Design the fixed base of a floor-standing painting robot, 400 a year. Heights are from the underside of its feet, x runs forward and y left from the vertical turning axis. On top, at 490 mm, sits a ring with a 323.7 mm spigot, held by sixteen M12 on a 418 mm circle. Below is a steel plate with M16 threads at x = -360, -264, 0 and 96 with y = ±292, and at x = 170 with y = ±245.

A 180 × 116 mm socket plate closes the rear at y = 122, height 388; from it a harness runs to the ring's open centre, through a room kept at 15 kPa of air. An air set of 140 × 205 × 72 mm needs a covered place on the right, about 190 mm up. A hose bracket bolts to the rear at heights of 398 to 432 mm. The robot tilts the base with up to 6,000 N m, in a solvent-laden booth.

The base needs a sealed room, a pocket and a stiff path to ten bolts. A weldment would need many seams to be airtight, so I cast it in iron. It stands still, so its mass does no harm.

The room is a drum of 464 mm with 14 mm walls. It is 120 mm high inside, enough for the socket plate's opening. Two legs, 32 mm thick and about 415 mm long, carry the drum. Tilted sideways, 6,000 N m over their 432 mm spacing puts 14 kN on each, or about 1 MPa, so the legs are stiff rather than highly stressed.

The air set lies in an 80 mm deep pocket that opens in the right leg's outer face, and a 24 mm passage leads its air up into the drum. An opening of 256 mm under the drum supports the core and later lets hands reach the harness. The soles are relieved by 8 mm in the middle, so only their ends are milled and bear. Crown, rear pad and cover faces are the other main machined surfaces.

CAD program (CadQuery, mm):

```python
"""Pedestal."""

import math
import cadquery as cq

PLATE_W = 840
DRUM_D, DRUM_Z, DRUM_EDGE = 464, (318, 466), 18
PEDESTAL_REAR, PEDESTAL_TOP, CROWN_D = -345, 490, 450
LEG_FRONT, LEG_IN, ARCH_R, TUNNEL_R, FLARE_R = 70, 200, 130, 50, 75
FOOT_T, FOOT_RELIEF = 35, (-250, -27, 8)
FOOT = [(-412, 200), (-412, 275), (-380, 320), (122, 320), (200, 258), (200, 215), (165, 200)]


def polar(r, angle, about=(0, 0)):
    return about[0] + r * math.cos(math.radians(angle)), about[1] + r * math.sin(math.radians(angle))


def level(z):
    return cq.Plane.named("XY", (0, 0, z))


def side(y):
    """The plane at y with sketch axes x and z; it looks toward -y."""
    return cq.Plane.named("XZ", (0, y, 0))


def both(size, about=0):
    return about - size / 2, about + size / 2


def circle_of(d, count, first=0):
    return [polar(d / 2, first + 360 * k / count) for k in range(count)]


def grid(us, vs):
    return [(u, v) for u in us for v in vs]


PITCH = {5: 0.8, 6: 1, 8: 1.25, 12: 1.75}
DRILL_POINT = 140
TAP_RUN = 3
TIE_BAR_D, TIE_HORN = 14, (9, 56)
# the covers' sizes, screws and the widths of their sealing rims
ROUND_COVER_D, ROUND_COVER_SCREWS, ROUND_COVER_RIM = 292, circle_of(275, 8, 22.5), 18  # under the drum
CONNECTOR_COVER, CONNECTOR_COVER_SCREWS, CONNECTOR_COVER_RIM = (180, 116), grid((-49, 49), (-81, 0, 81)), 18
AIR_COVER, AIR_COVER_SCREWS, AIR_COVER_RIM = (214, 266), grid((-96, 96), (-122, 122)), 20
PORT_COVER_SCREWS = grid((-17, 17), (-38, 38))
FOOT_BOLTS = [(x, hand * y) for hand in (-1, 1) for x, y in ((-360, 292), (-264, 292), (0, 292), (96, 292), (170, 245))]
PEDESTAL_WALL, NECK_PILOT = 14, 324
AIR_PAD, AIR_PAD_Y, AIR_FLOOR_Y = ((-342, -56), (48, 330)), -236, -156
AIR_X, AIR_Z = -175, 189
AIR_AT = cq.Plane.named("XZ", (AIR_X, AIR_PAD_Y, AIR_Z))
PORTS_AT = [cq.Plane.named("XZ", (-312, AIR_PAD_Y, z)) for z in (161, 265)]
AIR_FLOOR = cq.Plane.named("XZ", (AIR_X, AIR_FLOOR_Y, AIR_Z))
REAR_PAD_X, REAR_PAD = PEDESTAL_REAR - 4, ((-208, 213), (328, 448))
REAR_AT = cq.Plane.named("ZY", (REAR_PAD_X, 0, 0))
CONNECTOR_Y, CONNECTOR_Z = 122, 388
CONNECTOR_AT = cq.Plane.named("ZY", (REAR_PAD_X, CONNECTOR_Y, CONNECTOR_Z))
BOTTOM_Z = DRUM_Z[0] - 4
BOTTOM_AT = cq.Plane.named("YX", (0, 0, BOTTOM_Z))
NAME_PAD, PEDESTAL_BAR = ((-300, -204), (359, 383)), (-200, 90)
LEG_RECESS = ((-12, 56), (46, 92), 4)
CROWN_BLEND_D, CROWN_BLEND = 424, ((-70, 465), (-40, 469), (-22, 477), (-11, 489))  # the middle and height of each section
NECK_BOLTS = circle_of(418, 16)
REGULATOR_V, PURGE_VALVE_V, AIR_INLET_V, PILOT_INLET = -22, 50, -86, (45, 98)  # on the pocket's floor
AIR_UNIT_SCREWS = [*grid((-62, -10, 10, 62), [REGULATOR_V]), *grid((-62, 62), [PURGE_VALVE_V])]
AIR_PORT_H, PURGE_WAY_D = 22, 24
PURGE_WAY_AT = (AIR_X, AIR_FLOOR_Y - AIR_PORT_H)
GAUGE_PORT_AT = cq.Plane((*polar(DRUM_D / 2 + 3, -50), 440), xDir=(0, 0, 1), normal=(*polar(1, -50), 0))
BASE_BRACKET_BOLTS = grid((398, 432), (-30, 10))  # z, y
PEDESTAL_TAPS = dict(  # plane, places, screw, depth
    neck=(level(PEDESTAL_TOP), NECK_BOLTS, 12, 22),
    bottom=(BOTTOM_AT, ROUND_COVER_SCREWS, 6, 12),
    air=(AIR_AT, AIR_COVER_SCREWS, 5, 12),
    low_port=(PORTS_AT[0], PORT_COVER_SCREWS, 5, 12),
    high_port=(PORTS_AT[1], PORT_COVER_SCREWS, 5, 12),
    air_unit=(AIR_FLOOR, AIR_UNIT_SCREWS, 5, 9),
    leg=(side(-DRUM_D / 2), grid((-34, 14), (100, 200)), 8, 16),
    far_leg=(side(LEG_IN), grid((-2, 46), [107]), 8, 12),
    name=(side(-DRUM_D / 2 - 3), grid((-278, -226), [371]), 5, 8),
    connector=(CONNECTOR_AT, CONNECTOR_COVER_SCREWS, 6, 11),
    bracket=(REAR_AT, BASE_BRACKET_BOLTS, 8, 14))


def block(x, y, z, along=None, r=0):
    """A box between the limits x, y and z; its edges along one axis may be rounded."""
    body = cq.Workplane("XY").box(x[1] - x[0], y[1] - y[0], z[1] - z[0], centered=False)
    if r:
        body = body.edges("|" + along).fillet(r)
    return body.translate((x[0], y[0], z[0]))


def boss(plane, d, amount, at=((0, 0),)):
    return cq.Workplane(plane).pushPoints(list(at)).circle(d / 2).extrude(amount)


def spin(profile):
    """Revolves corners (r, z) about the z axis."""
    return cq.Workplane("XZ").polyline(profile).close().revolve(360, (0, 0, 0), (0, 1, 0))


def tapped(plane, at, size, depth):
    """Cutters for blind tapped holes, against the plane's normal."""
    core = round(size - PITCH[size] + 0.01, 1)  # the tap drill
    end = depth + TAP_RUN * PITCH[size]
    tip = end + core / 2 / math.tan(math.radians(DRILL_POINT / 2))
    cutter = spin([(0, 0), (size / 2, 0), (size / 2, -depth), (core / 2, -depth), (core / 2, -end), (0, -tip)]).val()
    return cq.Workplane(plane).pushPoints(at).eachpoint(lambda place: cutter.moved(place), True)


def drum(z, height, inset=0):
    r, rear = DRUM_D / 2 - inset, PEDESTAL_REAR + inset
    return (
        cq.Workplane(level(z))
        .moveTo(0, -r)
        .threePointArc((r, 0), (0, r))
        .lineTo(rear, r)
        .lineTo(rear, -r)
        .close()
        .extrude(height)
        .edges("|Z and <X")
        .fillet(DRUM_EDGE + 2)
    )


def pedestal_skin():
    crown = spin([
        (0, DRUM_Z[1] - DRUM_EDGE), (DRUM_D / 2 - 0.3, DRUM_Z[1] - DRUM_EDGE),
        (CROWN_D / 2, PEDESTAL_TOP), (0, PEDESTAL_TOP)])
    arch = block((LEG_FRONT, DRUM_D), (-DRUM_D, DRUM_D), (-1, DRUM_Z[0])).edges("|Y and >Z and <X").fillet(ARCH_R)
    tunnel = block((-DRUM_D, DRUM_D), (-LEG_IN, LEG_IN), (-1, DRUM_Z[0])).edges("|X and >Z").fillet(TUNNEL_R)

    toe, knee = LEG_FRONT + FLARE_R + 2, FOOT_T + FLARE_R + 2
    flare = (
        cq.Workplane(side(LEG_IN))
        .polyline([(0, 10), (toe, 10), (toe, FOOT_T), (LEG_FRONT, FOOT_T), (LEG_FRONT, knee), (0, knee)])
        .close()
        .extrude(-21)
        .edges(cq.selectors.NearestToPointSelector((LEG_FRONT, LEG_IN + 10.5, FOOT_T)))
        .fillet(FLARE_R)
    )
    foot = cq.Workplane("XY").polyline(FOOT).close().extrude(FOOT_T).edges("|Z").fillet(12).union(flare)

    return (
        drum(0, DRUM_Z[1])
        .faces(">Z").edges().fillet(DRUM_EDGE)
        .union(crown)
        .cut(arch)
        .cut(tunnel)
        .union(foot)
        .union(foot.mirror("XZ"))
        .cut(block(FOOT_RELIEF[:2], both(PLATE_W), (0, FOOT_RELIEF[2])))
    )


def pedestal_room():
    """The purged chamber in the drum, with its four mouths."""
    floor, roof = DRUM_Z[0] + PEDESTAL_WALL, DRUM_Z[1] - PEDESTAL_WALL
    connector_window = block(
        (REAR_PAD_X - 10, REAR_PAD_X + 30),
        both(CONNECTOR_COVER[0] - 2 * CONNECTOR_COVER_RIM, CONNECTOR_Y),
        both(CONNECTOR_COVER[1] - 2 * CONNECTOR_COVER_RIM, CONNECTOR_Z), "X", 8)
    # the cross piece on the tie bar; the harness lies along it
    tie_horn = boss(
        cq.Plane.named("YZ", (PEDESTAL_BAR[0] - TIE_HORN[1] / 2, PEDESTAL_BAR[1], CONNECTOR_Z)), *TIE_HORN)
    return (
        drum(floor, roof - floor, PEDESTAL_WALL)
        .faces("|Z").edges().fillet(8)
        .union(boss(level(roof), NECK_PILOT - 8, PEDESTAL_TOP - roof + 10))
        .union(boss(level(BOTTOM_Z - 10), ROUND_COVER_D - 2 * ROUND_COVER_RIM, 40))
        .union(connector_window)
        .union(boss(level(floor + 5), PURGE_WAY_D, -50, [PURGE_WAY_AT]))
        .cut(boss(level(floor), TIE_BAR_D, roof - floor, [PEDESTAL_BAR]))
        .cut(tie_horn)
        # bosses behind the tapped holes
        .cut(boss(REAR_AT, 24, -25, BASE_BRACKET_BOLTS))
        .cut(boss(BOTTOM_AT, 16, -22, ROUND_COVER_SCREWS))
    )


def pedestal_outside():
    name_y = -DRUM_D / 2 - 3
    crown_blend = cq.Solid.makeLoft([
        cq.Wire.makeCircle(CROWN_BLEND_D / 2, cq.Vector(x, 0, z), cq.Vector(0, 0, 1)) for x, z in CROWN_BLEND])
    air_pocket = block(
        both(AIR_COVER[0] - 2 * AIR_COVER_RIM, AIR_X),
        (AIR_PAD_Y - 10, AIR_FLOOR_Y),
        both(AIR_COVER[1] - 2 * AIR_COVER_RIM, AIR_Z), "Y", 8)
    return (
        pedestal_skin()
        .union(block(AIR_PAD[0], (AIR_PAD_Y, AIR_PAD_Y + 30), AIR_PAD[1], "Y", 6))
        .union(block(both(206, AIR_X), (AIR_PAD_Y + 10, AIR_FLOOR_Y + 16), (AIR_Z - 119, AIR_Z + 135), "Y", 12))
        .union(block((REAR_PAD_X, REAR_PAD_X + 10), *REAR_PAD, "X", 8))
        .union(boss(BOTTOM_AT, ROUND_COVER_D + 4, -10))
        .union(block(NAME_PAD[0], (name_y, name_y + 8), NAME_PAD[1], "Y", 4))
        .union(boss(GAUGE_PORT_AT, 34, -16))
        .union(cq.Workplane(obj=crown_blend))
        .cut(block(LEG_RECESS[0], (LEG_IN, LEG_IN + LEG_RECESS[2]), LEG_RECESS[1], "Y", 12))
        .cut(air_pocket)
    )


neck_bore = spin([
    (0, PEDESTAL_TOP), (NECK_PILOT / 2 + 1, PEDESTAL_TOP), (NECK_PILOT / 2, PEDESTAL_TOP - 1),
    (NECK_PILOT / 2, PEDESTAL_TOP - 10), (0, PEDESTAL_TOP - 10)])

pedestal = (
    pedestal_outside()
    .cut(pedestal_room())
    .cut(neck_bore)
    .copyWorkplane(cq.Workplane(level(FOOT_T)))
    .pushPoints(FOOT_BOLTS)
    .cboreHole(18, 34, 1)
    .copyWorkplane(cq.Workplane(level(FOOT_T)))
    .pushPoints(grid((-220, -50), (-292, 292)))
    .hole(8)
)

# air ports, inlets and the gauge port
for port in PORTS_AT:
    pedestal = pedestal.cut(boss(port, 20, -40))
pedestal = (
    pedestal
    .cut(boss(AIR_FLOOR, 16, -16, [(0, AIR_INLET_V)]))
    .cut(boss(AIR_FLOOR, 10, -16, [PILOT_INLET]))
    .cut(boss(GAUGE_PORT_AT, 10, -(PEDESTAL_WALL + 4)))
)

for holes in PEDESTAL_TAPS.values():
    pedestal = pedestal.cut(tapped(*holes))

result = pedestal
```
